We need a buoyancy piece for the nose of a pool robot, two per robot, 40,000 a year. Each must lift at least 2.5 N, at depths down to 3 m, in chlorinated water.

It stands on two upright pegs of the chassis. Take the point midway between the peg tops as datum. The pegs are 60 mm apart across the robot, 8 mm thick at the top and 8.6 mm at their feet, 26 mm lower. Below lies a round brush tunnel of 64.5 mm outer radius; its axis runs across the robot, 20 mm forward and 87.6 mm down.

Room: 60 mm forward, 32 mm rearward, 46 mm to the inboard side, 48 mm to the outboard side and 32 mm up. The roof comes lower toward the front, most of all at the outer corner. A boss 14 mm wide with a screw head hangs from it, down to 24 mm above the datum, 41 mm forward and 39 mm inboard. The piece must stay put when the robot stands on its tail.

A lift of 2.5 N takes at least a quarter of a litre, so the piece fills most of the room. Closed-cell foam, moulded to shape, keeps water out without a welded seam.

The block is 65 x 90 mm at its foot and 64 mm high. That leaves about 0.3 litre after the cuts, or nearly 3 N at the surface. At 3 m the water presses with 0.3 bar more. A soft foam could lose 0.3/1.3 or 23% of its volume there and lift only about 2.3 N, too little. So the foam must be a stiff one, such as expanded polypropylene, of at most 60 kg/m³, and shrink by no more than 5% at 0.3 bar. It then still lifts 2.6 N at 3 m, its own weight taken off. Its sides have 2° of draft. The upright corners are rounded by 8 mm and the top edge by 4 mm, which also clears the falling roof.

The underside follows the tunnel at 65.1 mm radius, a gap of 0.6 mm, so the float rests on its pegs and not on the tunnel. The two blind holes are 7.6 mm wide. The foam grips the 8 mm pegs, more tightly toward their feet, and needs no screw. The holes end level with the peg tops, with 30 mm of foam above. The lift pulls the float up along the pegs, so their grip carries it; should it slip, the roof stops it within a few millimetres, still deep on its pegs.

The part in FreeCAD (millimetres):

```python
"""Float. Stands on two pegs over the brush tunnel, ahead of the centre of gravity, and steadies the robot on walls.
The datum midway between the peg tops is at (-140, 0, 146) here; forward is -x, and up is +z."""

import math
import FreeCAD as App
import Part
from FreeCAD import Vector

WALL = 2.5
SIDES = (-1, 1)  # left, right
AXLE_X, AXLE_Z = 121, 93.5
MODULE = 1.5
BRUSH_TEETH = 26
RING_TEETH = 96
BRUSH_ANGLE = 222
BRUSH_ARM = MODULE * (RING_TEETH - BRUSH_TEETH) / 2
BRUSH_X = -AXLE_X + BRUSH_ARM * math.cos(math.radians(BRUSH_ANGLE))
BRUSH_Z = AXLE_Z + BRUSH_ARM * math.sin(math.radians(BRUSH_ANGLE))
TUNNEL_R = 62
FLOAT_X = -140
FLOAT_Z = 176
FLOAT_PEGS = 60
FLOAT_SEAT = 146


def lean(length, angle):
    return length * math.tan(math.radians(angle))


def oblong(x0, x1, half, radius, z):
    """The outline of a rectangle with rounded corners."""
    left, right, side = x0 + radius, x1 - radius, half - radius
    corners = [(right, side, 0), (left, side, 90), (left, -side, 180), (right, -side, 270)]
    arcs = [Part.makeCircle(radius, Vector(x, y, z), Vector(0, 0, 1), a, a + 90) for x, y, a in corners]
    edges = []
    for arc, following in zip(arcs, arcs[1:] + arcs[:1]):
        start = arc.valueAt(arc.LastParameter)
        end = following.valueAt(following.FirstParameter)
        edges += [arc, Part.makeLine(start, end)]
    return Part.Wire(edges)


def block(x0, x1, half, z0, z1, angle, radius):
    """A drafted block that narrows from z0 toward z1."""
    t = lean(z1 - z0, angle)
    ends = [oblong(x0, x1, half, radius, z0), oblong(x0 + t, x1 - t, half - t, radius - t, z1)]
    return Part.makeLoft(ends, True, True)


def tunnel(wall=0):
    """The round roof of the brush's room, right across the robot."""
    roof = Part.makeCylinder(TUNNEL_R + wall, 400, Vector(0, 0, -200))
    roof = roof.rotated(Vector(0, 0, 0), Vector(1, 0, 0), 90)
    return roof.translated(Vector(BRUSH_X, 0, BRUSH_Z))


# the float's sides take 2 degrees and its holes none
part = block(FLOAT_X - 35, FLOAT_X + 30, 45, 112, FLOAT_Z, 2, 8)
part = part.makeFillet(4, [e for e in part.Edges if e.CenterOfMass.z > FLOAT_Z - 0.01])
part = part.cut(tunnel(WALL + 0.6))
for side in SIDES:
    seat = Vector(FLOAT_X, side * FLOAT_PEGS / 2, FLOAT_SEAT)
    part = part.cut(Part.makeCylinder(7.6 / 2, 36, seat, Vector(0, 0, -1)))

result = part
Part.show(result)
```
